300 a year, one for each robot arm: the pinion that takes a servo motor's torque down to a gear deep inside a casting. All heights are from the motor's flange face. The motor's shaft is 24 mm thick and 55 mm long, with an 8 mm key, which stands 3 mm proud from 17 to 52 mm, and an M8 thread in its end; the motor's spigot stands 5 mm high round it. A lip seal for a 60 mm shaft runs from 7 to 15 mm. A needle bearing without inner ring, also for 60 mm, runs from 89 to 114 mm. The gear has 104 teeth of module 2, 24 mm wide, from 147 to 171 mm, with its axis 130 mm away. Peak torque is 43 N m either way, at up to 2,900 rpm, in grease. The motor must lift out with the pinion on it, past seal and bearing.

With 130 mm between axes and 104 teeth opposite, the pinion gets 26 teeth. Their tips are 56 mm across and so pass through the 60 mm seal and bearing when the motor is lifted out. They are 26 mm wide, 1 mm more than the gear at each end.

A 60 mm shank runs from the motor to 117 mm and serves as track for both seal and needles. That calls for 16MnCr5, case-hardened, with shank and bore ground afterwards.

The shank is thicker than the teeth, so a hob would run into it. A 40 mm neck, 29 mm long, gives the hob room to run out. At its root the tooth load of 1,760 N, 42 mm away, makes only 12 MPa.

The bore is keyed to the motor's shaft. The key reaches to 52 mm, only 3 mm short of the bore's end, and against solid metal a slotting tool couldn't run out there. So a groove 32 mm across at the bore's end, from 51 to 55 mm, is turned before the keyway is slotted. One long M8 screw, its head sunk in the toothed end, pulls the pinion on, and it can be reached with the motor on the bench.

The model, in CadQuery:

```python
"""J1 pinion."""

import math
import cadquery as cq

J1_SEAT = 197
J1_MOTOR_Z = 420
J1_M, J1_TEETH, J1_GEAR_W = 2, 26, 24
J1_BEARING_DOWN = 89  # from the motor's face to the bearing that steadies its pinion

# The motor. Its flange face is z = 0, and its shaft points up.
SPIGOT = 5
SHAFT = 24
REACH = 55
KEY = (8, 3)  # width, height over the shaft
END_SCREW = 8

REDUCER_BACK = 40
SEAL_D = 60
J1_BEARING = (60, 72, 25)
BACKLASH = 0.12  # taken off each tooth
CLEARANCE = {8: 9}
COUNTERBORE = {8: 15}


def disc(d, z0, z1):
    """A cylinder between two heights."""
    return cq.Workplane("XY", origin=(0, 0, z0)).circle(d / 2).extrude(z1 - z0)


def teeth(module, count, z0, z1, thinned=BACKLASH):
    """Involute teeth of 20 degrees, one of them on +X."""
    pitch, pressure = module * count / 2, math.radians(20)
    base, root, tip = pitch * math.cos(pressure), pitch - 1.25 * module, pitch + module

    def involute(a):
        return math.tan(a) - a

    def half(r):
        return (math.pi * module / 2 - thinned) / (2 * pitch) + involute(pressure) - involute(math.acos(min(base / r, 1)))

    def at(r, a):
        return r * math.cos(a), r * math.sin(a)

    start = max(base, root + 0.35 * module)
    middle = (start + tip) / 2
    foot = min(half(root) + (0.2 + 5 / count) * module / root, 0.95 * math.pi / count)
    knee = (root + 0.15 * module, half(root + 0.15 * module) + 3.3 / count * module / root)

    gear = cq.Workplane("XY", origin=(0, 0, z0)).moveTo(*at(root, -foot))
    for k in range(count):
        a = 2 * math.pi * k / count
        gear = (
            gear
            .threePointArc(at(knee[0], a - knee[1]), at(start, a - half(start)))
            .threePointArc(at(middle, a - half(middle)), at(tip, a - half(tip)))
            .threePointArc(at(tip, a), at(tip, a + half(tip)))
            .threePointArc(at(middle, a + half(middle)), at(start, a + half(start)))
            .threePointArc(at(knee[0], a + knee[1]), at(root, a + foot))
            .threePointArc(at(root, a + math.pi / count), at(root, a + 2 * math.pi / count - foot))
        )
    return gear.close().extrude(z1 - z0)


CHIP_ROOM = 4  # length of the groove at the bore's end, where the slotting tool runs out
J1_TEETH_Z = J1_MOTOR_Z - J1_SEAT - REDUCER_BACK - 12

low = SPIGOT + 1
journal = J1_BEARING_DOWN + J1_BEARING[2] + 3  # where the shank ends
shank = SEAL_D
neck = 40
start = J1_TEETH_Z - J1_GEAR_W - 1  # of the teeth
end = J1_TEETH_Z + 1

# The diameter and end of the relief in front of the keyway
mouth_d, mouth_end = SHAFT + 2 * KEY[1] + 2, SPIGOT + 11

r = shank / 2
pinion = (
    cq.Workplane("XZ")
    .polyline([(0, low), (r, low), (r, journal - 2), (r - 1, journal), (neck / 2, journal), (neck / 2, start), (0, start)])
    .close()
    .revolve(360, (0, 0), (0, 1))
    .union(teeth(J1_M, J1_TEETH, start, end))
)

pinion = (
    pinion
    .cut(disc(SHAFT, 0, REACH))
    .cut(disc(mouth_d, 0, mouth_end))
    .cut(disc(mouth_d, REACH - CHIP_ROOM, REACH))
)

keyway = (
    cq.Workplane("XY")
    .box(SHAFT / 2 + KEY[1] + 0.3, KEY[0], REACH - CHIP_ROOM / 2, centered=(False, True, False))
)
pinion = pinion.cut(keyway)  # it ends in the groove

# The screw that draws a gear onto a motor's shaft
grip = end - REACH - END_SCREW - 1
pinion = (
    pinion
    .cut(disc(CLEARANCE[END_SCREW], REACH - 0.5, end))
    .cut(disc(COUNTERBORE[END_SCREW], REACH + grip, end))
)

result = pinion
```
